- Holds a drone's folding arm at both ends of its swing, and lets go by hand.
- Datum: hinge axis at x = y = 0; z = 0 at the spring's mid height.
- The arm's root is a cylinder of radius 5.9 with two ridges of radius 6.9. Their crests are 0.5 wide, with one flank at 62° and the other at 38°. The spring meets them on the x axis.
- Fixing: a ø3 spigot at (8.1, 15.2), ending 1 below mid height, with a pilot hole for a 1.4 × 5 screw.
- A rib at y 22.2 offers a bearing edge at x 7.0. Other ribs lie 3.2 below mid height.
- Leaving the open stop should take 100 to 150 mN·m. The arm may rest there for months.
- Two hinges turn one way and two the other. 400,000 a year.

Acetal suits a small spring that slides on plastic and is flexed at every fold, and moulding gives tooth, leaf and eye in one shot.

I make it a see-saw. The eye sits on the spigot and the tail leans on the rib, so the screw only holds the spring down and carries no bending moment. The tooth stands at radius 5.95 and lifts 0.95 mm over a ridge. Its flanks match the ridge: 62° resists leaving the open stop, 38° lets the arm in.

The leaf grows from 1.7 × 3.4 mm at the tip to 2.2 × 6 mm near the eye, to spread the bending. With an estimated 13 N at the crest, the stress beside the eye is 13 × 12 / 4.8 = 32 MPa, about half of acetal's yield. Resting load is lower, as the tooth then stays lifted only about 0.5 mm.

Both faces of the eye are recessed alike round a 2 mm web, so one spring turned over serves both hands.

CAD program (CadQuery, mm):

```python
"""Detent spring. A tapered leaf whose tooth snaps over a ridge of the arm's root at each end of the fold, and holds the arm on its stop."""

import math
import cadquery as cq

SIDES = (1, -1)  # the eye's upper and lower face
DRAFT = 1
POD_CLEAR = 1.7
LEAF_R = 8.1
LEAF_H = (3.4, 6)
LEAF_T = (1.7, 2.2)
DETENT_SCREW, DETENT_TAIL = 15.2, 7  # from the tooth to the spigot, and on to the rib
EYE_D, EYE_BORE, EYE_WEB = 5, 3, 2
STEEP, GENTLE, CREST = 62, 38, 0.5  # steep flanks hold an arm open; gentle ones let it in, and out of the folded stop
TOOTH_R = 5.95


def tan(degrees):
    return math.tan(math.radians(degrees))


def whole(half):
    """A half outline from nose to tail, with its mirror image."""
    return [*half, *((-x, y) for x, y in reversed(half))]


def peg(at, z0, z1, d, draft=0.6):
    """A boss or a core pin that grows from z0 and is d across at its free end z1."""
    high = abs(z1 - z0)
    return cq.Solid.makeCone(d / 2 + high * tan(draft), d / 2, high, cq.Vector(*at, z0), cq.Vector(0, 0, z1 - z0))


def eye_bores():
    """The spigot's seat and the screw head's, alike so that the spring goes either way up."""
    return [peg((LEAF_R, DETENT_SCREW), s * LEAF_H[1] / 2, s * EYE_WEB / 2, EYE_BORE) for s in SIDES]


tip, full, end = -2.2, DETENT_SCREW - EYE_D, DETENT_SCREW + DETENT_TAIL + 1
thick = whole([(LEAF_T[0] / 2, tip), (LEAF_T[1] / 2, full), (LEAF_T[1] / 2, end)])
high = whole([(LEAF_H[0] / 2, tip), (LEAF_H[1] / 2, full), (LEAF_H[1] / 2, DETENT_SCREW + EYE_D / 2 + 0.5), (LEAF_H[0] / 2, end)])
tooth = [(TOOTH_R, CREST / 2), (TOOTH_R, -CREST / 2), (TOOTH_R + 1.5, -CREST / 2 - 1.5 / tan(GENTLE)), (TOOTH_R + 1.5, CREST / 2 + 1.5 / tan(STEEP))]

plan = (
    cq.Sketch()
    .polygon([(LEAF_R + x, y) for x, y in [*thick, thick[0]]])
    .push([(LEAF_R, DETENT_SCREW)])
    .circle(EYE_D / 2)
    .reset()
    .clean()
    .vertices(
        cq.selectors.BoxSelector(
            (LEAF_R - LEAF_T[1], DETENT_SCREW - EYE_D / 2, -1),
            (LEAF_R + LEAF_T[1], DETENT_SCREW + EYE_D / 2, 1),
        )
    )
    .fillet(2)
    .reset()
)
leaf = cq.Workplane("XY").placeSketch(plan).extrude(LEAF_H[1] / 2, taper=DRAFT).mirror("XY", union=True)
side = cq.Workplane("YZ").polyline([(y, z) for z, y in high]).close().extrude(2 * LEAF_R)
catch = cq.Workplane("XY").polyline(tooth).close().extrude(1.5, taper=DRAFT).mirror("XY", union=True)

spring = leaf.intersect(side).union(catch)
for bore in eye_bores():
    spring = spring.cut(cq.Workplane(obj=bore))
spring = spring.cut(cq.Workplane("XY").center(LEAF_R, DETENT_SCREW).circle(POD_CLEAR / 2).extrude(EYE_WEB, both=True))

result = spring
```
